- Hangs a spray pump, flow meter and hose tee from a drone's landing gear. Datum: the middle of an 18 mm cross tube that lies on the plate's top face; x along the tube, y toward the tail.
- Two pipe saddles hold the tube, each with M3 screws from above: (±58, ±17).
- The pump, 0.39 kg, hangs below by four M3 screws from below at (±30, ±28).
- On top stand the flow meter, with M3 screws at (20, 37) and (20, 67), and the tee, at (-35, 62) and (-55, 62).
- A hard landing triples the weights: about 12 N from the pump.
- The tank's outlet comes down ahead of y = -45; keep clear of it.
- Spray, mud and rinsing. 300 a year.

Twelve screws come from both sides and none of the loads is large, so what the plate must offer is threads. At 4 mm, 6061 gives M3 eight turns, and the pump can be changed without holding a nut behind the plate.

It is a flat laser-cut blank, 140 mm wide, from y = -36 to 74. The front edge stays 9 mm short of the outlet's space. The tail end reaches 7 mm past the last screw of the flow meter. Corners have 8 mm radii.

The saddles stand 58 mm out on each side, outside the pump's feet, so the pump hangs between its supports and can't rock the plate along the tube. An 80 x 30 mm slot is cut in the middle, between the rows of pump screws.

After cutting, the holes are tapped in one set-up, and the plate is tumbled and anodised.

The model, in build123d:

```python
"""Pump plate. x and y start at the middle of the tube; z = 0 is the plate's underside, 13 mm below it."""

from build123d import *

PUMP_PLATE = (140, 110, 4)
PUMP_WINDOW = (80, 30)
SADDLE_X = 58
SADDLE_Y = 17
PUMP_FEET = (30, 28)
METER_AT, METER_EAR, SPLITTER_AT, TEE_EYE = (20, 52), 15, (-45, 52), 10


def four(x, y):
    return [(x, y), (-x, y), (-x, -y), (x, -y)]


def both_sides(half):
    """A clockwise outline from its right half, listed from +y to -y."""
    return [*half, *((-x, y, r) for x, y, r in reversed(half))]


def outline(corners, inset=0.0, plane=Plane.XY):
    """A closed wire through clockwise corners (x, y, radius), moved inward by inset."""
    runs = []
    for before, (x, y, r), after in zip([corners[-1], *corners], corners, [*corners[1:], corners[0]]):
        p = Vector(x, y)
        a, b = (p - Vector(*before[:2])).normalized(), (Vector(*after[:2]) - p).normalized()
        na, nb = Vector(a.Y, -a.X), Vector(b.Y, -b.X)
        mitre, turn = (na + nb) / (1 + na.dot(nb)), 1 if a.cross(b).Z < 0 else -1
        centre, arc = p + mitre * r * turn, r * turn - inset
        runs.append([centre - n * arc for n in (na, mitre.normalized(), nb)] if r else [p + mitre * inset])
    runs = [[plane.from_local_coords(p) for p in run] for run in runs]
    edges = []
    for run, following in zip(runs, [*runs[1:], runs[0]]):
        edges += [Edge.make_three_point_arc(*run)] if len(run) == 3 else []
        edges.append(Edge.make_line(run[-1], following[0]))
    return Wire(edges)


def pump_plate_holes():
    """M3 holes for the saddles, the pump's feet, the flow meter and the first tee."""
    return [*four(SADDLE_X, SADDLE_Y), *four(*PUMP_FEET), *((METER_AT[0], METER_AT[1] + s * METER_EAR) for s in (1, -1)), *((SPLITTER_AT[0] + s * TEE_EYE, SPLITTER_AT[1] + TEE_EYE) for s in (1, -1))]


def pump_plate_corners():
    return both_sides([(PUMP_PLATE[0] / 2, PUMP_PLATE[1] - 36, 8), (PUMP_PLATE[0] / 2, -36, 8)])


with BuildPart() as plate:
    with BuildSketch():
        add(Face(outline(pump_plate_corners())))
        SlotOverall(*PUMP_WINDOW, mode=Mode.SUBTRACT)
        with Locations(*pump_plate_holes()):
            Circle(1.5, mode=Mode.SUBTRACT)
    extrude(amount=PUMP_PLATE[2], dir=(0, 0, 1))

result = plate.part
```
